Frame of a slide-in server power supply; all else mounts on it. Datum: face y = 0, underside z = 0, centre x = 0; mm.

- Bay: 76.6 wide, 40.6 high.
- Circuit board: underside z 5; M3 points at x ±30.5, y 42 and 328; x −30.5, y 160 and 276; x 30.5, y 95 and 187.5.
- Fan: 40 square, centred x 15.7, z 20, from y 0.8 to 28.8.
- Front panel: 3 mm rivets through both sides, y 5.4, z 6 and 32.5.
- Handle: 4 mm pivots at y −8.7, z 19; 100 N pull; needs stops folded and raised.
- Latch spring, left side: rivet y 40.3, guide y 32, both z 33.3; catch passes out at y 12 to 19.3, z 29.8 to 35.4.
- Lid: slides 2.5 forward to lock; M3 screw at x −33, y 50.
- Server socket: 56 wide, from y 335.
- M4 earth stud: x −27, y 31.
- 100,000 a year.

One U-shaped pressing can carry every one of these points, so the base is 0.8 mm galvanised steel from a progressive die, with 0.8 mm inner bend radii. It is 76 mm wide.

The fan fills the full 40 mm height, so the floor is cut away below it. Another notch, 58 mm wide, clears the socket.

The walls run forward as two rounded ears for the handle. Each pivot carries 50 N: on a 4 mm pin in 0.8 mm sheet that is 16 MPa. A lug bent inward from each ear stops the handle at both ends.

The left wall has a window for the catch and a drawn collar that guides the latch spring. Behind y = 69 the walls drop to 29 mm, where the lid's sides stand on them. Three joggled tabs on each side lie behind the lid, and a lip at each rear corner takes its hook.

Thin sheet holds no useful thread, so holes for clinched standoffs and a nut are pierced. The earth stud sits in a raised boss, which keeps its head off the bay's floor.

The part in CadQuery (millimetres):

```python
"""Base."""

import math
import cadquery as cq

W, H, L = 76, 40, 336
T, R = 0.8, 0.8  # sheet, inner bend radius
GAP, RELIEF = 0.1, 1
SIDE, INSIDE = W / 2 - T / 2, W / 2 - T  # middle and inner face of a wall
STEP_Y = 69
SEAM = 29  # the cover's flanges stand on the walls
NOSE_Y, NOSE_H = 346, 19.5  # the walls run on beside the card edge
HOOK_H = 4.5
HOOK_PLAY = 0.4
GUIDES, GUIDE_W = (104, 186, 268), 15  # places where the long seams interlock
GUIDE_TAB, GUIDE_REACH, JOGGLE, JOGGLE_ROOT = 6, 6, 1.4, 2.6  # at each, a tab of the wall lies behind the cover and a hook of the cover behind the wall
SOCKET_W, SOCKET_Y = 58, 333  # notch in the floor for the server's socket
WALL_SCREW = (-33, 50)
DIMPLE_H = 0.8
LUG_W = 9.6
LUG_REACH = 4.8
LUG_Z = H - T - DIMPLE_H  # top of the lugs that the cover screws go into
M4 = 4
CSK_DEPTH = 0.55  # of the countersinks in the sheet
RIVET_HOLE = 3.1
PANEL_RIVETS = [(5.4, 6), (5.4, 32.5)]  # (y, z)
FAN_X = 15.7
FAN_S = 40
FAN_T = 28
PIVOT_Y, PIVOT_Z, EAR_R = -8.7, 19, 6.5
HANDLE_T = 2
WASHER_T = 0.5
EAR_HOLE = 4.2
STOP_Y = (-3.6, -1)
STOP_Z = 13.9
ARM_X = INSIDE - WASHER_T  # outer face of an arm
LEAF_Z = 33.3
LEAF_RIVET_Y = 40.3
PEG_Y = 32
PEG_HOLE, PEG_H = 2.4, 0.9  # the front hole is a collar that guides the leaf, so that it springs from the rear rivet
CATCH_Y = 12.1
CATCH_L = 7.2
CATCH_Z = 32.6
CATCH_B = 5.6
MOUNT_X = 30.5
MOUNTS = [(side * MOUNT_X, y) for side, rows in ((-1, (42, 160, 276, 328)), (1, (42, 95, 187.5, 328))) for y in rows]
EARTH, EARTH_BOSS = (-27, 31), 8  # the earth stud's head lies in a boss of the floor
CLINCH_HOLE = 4.2


def bent(y, *points, t=T, r=R):
    """Section of bent sheet along a middle line of (x, z) points, ready to extrude toward the front."""
    line = [cq.Vector(*p) for p in points]
    middle_r = r + t / 2

    def offset(way):
        return way.cross(cq.Vector(0, 0, t / 2))

    start = line[0] + offset((line[1] - line[0]).normalized())
    section = cq.Workplane("XZ", origin=(0, y, 0)).moveTo(start.x, start.y)
    # along one face of the sheet, and back along the other
    for path in (line, line[::-1]):
        ways = [(b - a).normalized() for a, b in zip(path, path[1:])]
        for p, u, v in zip(path[1:], ways, ways[1:]):
            half = u.getAngle(v) / 2
            inward = (v - u).normalized()
            centre = p + inward * (middle_r / math.cos(half))
            a = p - u * (middle_r * math.tan(half)) + offset(u)
            b = p + v * (middle_r * math.tan(half)) + offset(v)
            section = section.lineTo(a.x, a.y).threePointArc(centre - inward * (a - centre).Length, b)
        for corner in (path[-1] + offset(ways[-1]), path[-1] - offset(ways[-1])):
            section = section.lineTo(corner.x, corner.y)
    return section.close()


def block(x, y, z):
    """Box between two values of each coordinate."""
    return cq.Workplane(origin=(sum(x) / 2, sum(y) / 2, sum(z) / 2)).box(
        abs(x[1] - x[0]), abs(y[1] - y[0]), abs(z[1] - z[0])
    )


def about(middle, width):
    return middle - width / 2, middle + width / 2


def on_wall(side, y, z):
    """Place on the outside of a wall, z pointing outward."""
    return cq.Workplane(cq.Plane(origin=(side * W / 2, y, z), xDir=(0, 1, 0), normal=(side, 0, 0)))


def joggle(y, side, way):
    """Section of a tab that crosses the seam upward (way 1) or downward (-1) and lies behind the other sheet."""
    outer, inner = side * SIDE, side * (SIDE - T - GAP)
    return bent(y, (outer, SEAM - way * (JOGGLE_ROOT + 1)), (outer, SEAM - way * JOGGLE), (inner, SEAM - way * GAP), (inner, SEAM + way * GUIDE_REACH))


panel_rivets = [on_wall(side, y, z) for side in (-1, 1) for y, z in PANEL_RIVETS]
leaf_rivet, leaf_peg = on_wall(-1, LEAF_RIVET_Y, LEAF_Z), on_wall(-1, PEG_Y, LEAF_Z)
pivots = [on_wall(side, PIVOT_Y, PIVOT_Z) for side in (-1, 1)]

lug_y, lip, notch = WALL_SCREW[1], NOSE_H + HOOK_H + 2 * GAP, L - T - HOOK_PLAY
tabs = [(y - GUIDE_W / 2, y - GUIDE_W / 2 + GUIDE_TAB) for y in GUIDES]

# outline of the walls, seen from the side
wall = (
    cq.Workplane("YZ", origin=(-W, 0, 0))
    .polyline([(0, 0), (NOSE_Y, 0), (NOSE_Y, NOSE_H), (notch, NOSE_H), (notch, lip), (L + HOOK_PLAY, lip),
               (L + 1.5, lip + 0.5), (L + 1.5, SEAM), (STEP_Y, SEAM), (STEP_Y, H), (0, H)])
    .close()
    .extrude(2 * W)
    .edges("|X")
    .filter(lambda e: e.Center().z > 1)
    .fillet(0.4)
)
ear = (
    cq.Workplane("YZ", origin=(-W, 0, 0))
    .moveTo(0, PIVOT_Z - EAR_R)
    .lineTo(PIVOT_Y, PIVOT_Z - EAR_R)
    .threePointArc((PIVOT_Y - EAR_R, PIVOT_Z), (PIVOT_Y, PIVOT_Z + EAR_R))
    .lineTo(0, PIVOT_Z + EAR_R)
    .close()
    .extrude(2 * W)
)
wall = (
    wall.union(ear)
    .edges("|X")
    .edges(cq.selectors.NearestToPointSelector((0, 0, PIVOT_Z + EAR_R)))
    .fillet(1.5)
    .cut(block((-W, W), (STOP_Y[0] - RELIEF, 0), (0, STOP_Z + R + GAP)))
)
for front, rear in tabs:
    wall = wall.cut(block((-W, W), (front - RELIEF, rear + RELIEF), (SEAM - JOGGLE_ROOT, H)))

base = (
    bent(NOSE_Y, (-SIDE, H), (-SIDE, T / 2), (SIDE, T / 2), (SIDE, H))
    .extrude(NOSE_Y - PIVOT_Y + EAR_R)
    .intersect(wall)
)
for side in (-1, 1):
    for _, rear in tabs:
        base = base.union(joggle(rear, side, 1).extrude(GUIDE_TAB))
    base = base.union(
        bent(STOP_Y[1], (side * SIDE, STOP_Z + 2), (side * SIDE, STOP_Z - T / 2), (side * (ARM_X - HANDLE_T), STOP_Z - T / 2))
        .extrude(STOP_Y[1] - STOP_Y[0])
    )

# lug for the cover screw, and seats of the clinched parts
base = base.cut(block((-W / 2, -INSIDE), about(lug_y, LUG_W + 2 * RELIEF), (LUG_Z - 2.4, H)))
base = base.union(
    bent(lug_y + LUG_W / 2, (-SIDE, LUG_Z - 3), (-SIDE, LUG_Z - T / 2), (WALL_SCREW[0] + LUG_REACH, LUG_Z - T / 2))
    .extrude(LUG_W)
)
base = base.cut(cq.Workplane().pushPoints(MOUNTS).circle(CLINCH_HOLE / 2).extrude(T))
base = base.cut(cq.Workplane(origin=(*WALL_SCREW, LUG_Z - T)).circle(CLINCH_HOLE / 2).extrude(T))
boss = cq.Workplane(obj=cq.Solid.makeCone(EARTH_BOSS / 2 + DIMPLE_H, EARTH_BOSS / 2, DIMPLE_H, cq.Vector(*EARTH, 0)))
base = base.union(boss.translate((0, 0, T))).cut(boss)
base = base.cut(cq.Workplane(origin=(*EARTH, 0)).circle(M4 / 2).extrude(2 * T))

# openings for the catch, and in the floor for the fan and the socket
base = (
    base.cut(block((FAN_X - FAN_S / 2 - 0.3, W / 2), (0, T + FAN_T + 0.3), (0, R + 2 * T)))
    .cut(block(about(0, SOCKET_W), (SOCKET_Y, NOSE_Y), (0, T)))
    .cut(block((-W / 2, -INSIDE), (CATCH_Y - 0.8, CATCH_Y + CATCH_L + 0.4), about(CATCH_Z, CATCH_B + 0.8)))
)
base = base.union(leaf_peg.circle((PEG_HOLE + T) / 2).extrude(-T - PEG_H))
base = base.cut(leaf_peg.circle(PEG_HOLE / 2).extrude(-T - PEG_H))
for place in (*panel_rivets, leaf_rivet):
    base = base.copyWorkplane(place).cskHole(RIVET_HOLE, RIVET_HOLE + 2 * CSK_DEPTH, 90, depth=T)
for place in pivots:
    base = base.copyWorkplane(place).cskHole(EAR_HOLE, EAR_HOLE + 2 * CSK_DEPTH, 90, depth=T)

result = base
```
